Cap of a rotary gas valve. Heights are from the valve body's top face, angles about its axis; mm.

- It closes the body, guides an 8 mm spindle, holds the control at 0, 90, 140 and 230°, and stops it at both ends.
- Body: a collar, 21.8 in diameter and 4 high; two M4 threads 17.5 either side of the axis.
- Spindle's cross pin: 2.5 in diameter, reaching 10.5 from the axis on one side and 5.5 on the other. A spring lifts it with 9 N, and its axis must rest at height 7.25.
- Pressing the spindle less than 2 must free the pin; at 2 it meets the collar, except at 0°, where a gap in the collar lets it go down 4.8 to light the pilot.
- The whole valve hangs from a steel shelf, underside at height 11, with 4.5 holes 16 from the axis, square to the M4 threads.
- Load: 80 N down on the valve while its knob is fitted.
- 100,000 a year.

Notches, stops and bearing must agree with each other, so they belong in one piece. Zinc die casting forms them all without machining. Every recess opens toward the base, so the die needs no side cores, and the two wide ones have 2° of draft.

From the base up, there is a recess 4.2 mm deep that centres on the collar, then a track for the pin, then four notches 1.5 mm deep. The pin is free after 1.5 mm of push, 0.5 before it meets the collar. The notches are 2.8 mm wide for the 2.5 mm pin. A solid sector left in the track stops the pin at 0 and 230°. Above the notches 2.5 mm of roof remains, and the bore is 8.2 mm.

Two ears, 3 mm thick, take the M4 screws. Square to them, two full-height bosses have tapered holes for 3.5 mm tapping screws from the shelf, which share the 80 N. Tumbling removes the flash.

The model, in CadQuery:

```python
"""Valve cap."""

import cadquery as cq
from math import cos, radians, sin, sqrt

CLEAR = 4.5
MOUNT_Y = 16
CAP_H, CAP_EAR, NOTCH_ROOF, NOTCH_DEPTH = 11, 17.5, 8.5, 1.5
LEVELS = (0, 90, 140, 230)  # pilot flame alone, then one, two and three sections of the heater's burner; the gas cylinder's own valve turns it off
TURN_PUSH = 2
SPINDLE_D = 8
PIN_D = 2.5
COLLAR_R, COLLAR_H = 10.9, NOTCH_ROOF - PIN_D - TURN_PUSH  # it centres the cap, and stops the index pin at the heat levels


def turn(angle):
    return cq.Location((0, 0, 0), (0, 0, 1), angle)


ears = cq.Sketch().rect(2 * CAP_EAR + 11, 11).vertices().fillet(3)

body_r, lug_r = 13.2, 7.5 / 2
lug_y = sqrt(body_r**2 - lug_r**2)  # where the lugs meet the round body
body = (
    cq.Workplane("XY")
    .moveTo(lug_r, -MOUNT_Y)
    .lineTo(lug_r, -lug_y)
    .threePointArc((body_r, 0), (lug_r, lug_y))
    .lineTo(lug_r, MOUNT_Y)
    .threePointArc((0, MOUNT_Y + lug_r), (-lug_r, MOUNT_Y))
    .lineTo(-lug_r, lug_y)
    .threePointArc((-body_r, 0), (-lug_r, -lug_y))
    .lineTo(-lug_r, -MOUNT_Y)
    .threePointArc((0, -MOUNT_Y - lug_r), (lug_r, -MOUNT_Y))
    .close()
    .extrude(CAP_H, taper=1.5)
)
cap = cq.Workplane("XY").placeSketch(ears).extrude(3, taper=2).union(body)

# over the body's collar
cap = cap.cut(cq.Workplane("XY").circle(COLLAR_R + 0.3).extrude(COLLAR_H + 0.2, taper=2))

# the index pin's track, whose ends are the stops
spread = radians(180 - LEVELS[-1] / 2)
track = (
    cq.Sketch()
    .circle(COLLAR_R + 0.05)
    .push([turn(LEVELS[-1] / 2 + 180) * cq.Location(((PIN_D / 2 + 0.25) / sin(spread), 0, 0))])
    .polygon(
        [(0, 0), (30 * cos(spread), -30 * sin(spread)), (30 * cos(spread), 30 * sin(spread)), (0, 0)],
        mode="s",
    )
    .reset()
    .circle(7.3)
    .clean()
)
cap = cap.cut(
    cq.Workplane("XY")
    .workplane(offset=COLLAR_H + 0.2)
    .placeSketch(track)
    .extrude(NOTCH_ROOF - NOTCH_DEPTH - COLLAR_H - 0.2, taper=2)
)

# a notch for each level
notches = (
    cq.Sketch()
    .circle(7)
    .push([turn(a) * cq.Location(((COLLAR_R - 0.15) / 2, 0, 0)) for a in LEVELS])
    .rect(COLLAR_R - 0.15, PIN_D + 0.3)
    .reset()
    .clean()
)
cap = cap.cut(
    cq.Workplane("XY")
    .workplane(offset=NOTCH_ROOF - NOTCH_DEPTH)
    .placeSketch(notches)
    .extrude(NOTCH_DEPTH)
)

cap = cap.cut(cq.Workplane("XY").circle(SPINDLE_D / 2 + 0.1).extrude(CAP_H))
cap = cap.cut(
    cq.Workplane("XY").pushPoints([(-CAP_EAR, 0), (CAP_EAR, 0)]).circle(CLEAR / 2).extrude(6)
)
for y in (-MOUNT_Y, MOUNT_Y):
    cap = cap.cut(cq.Workplane(obj=cq.Solid.makeCone(1.35, 1.6, CAP_H, pnt=cq.Vector(0, y, 0))))

result = cap
```
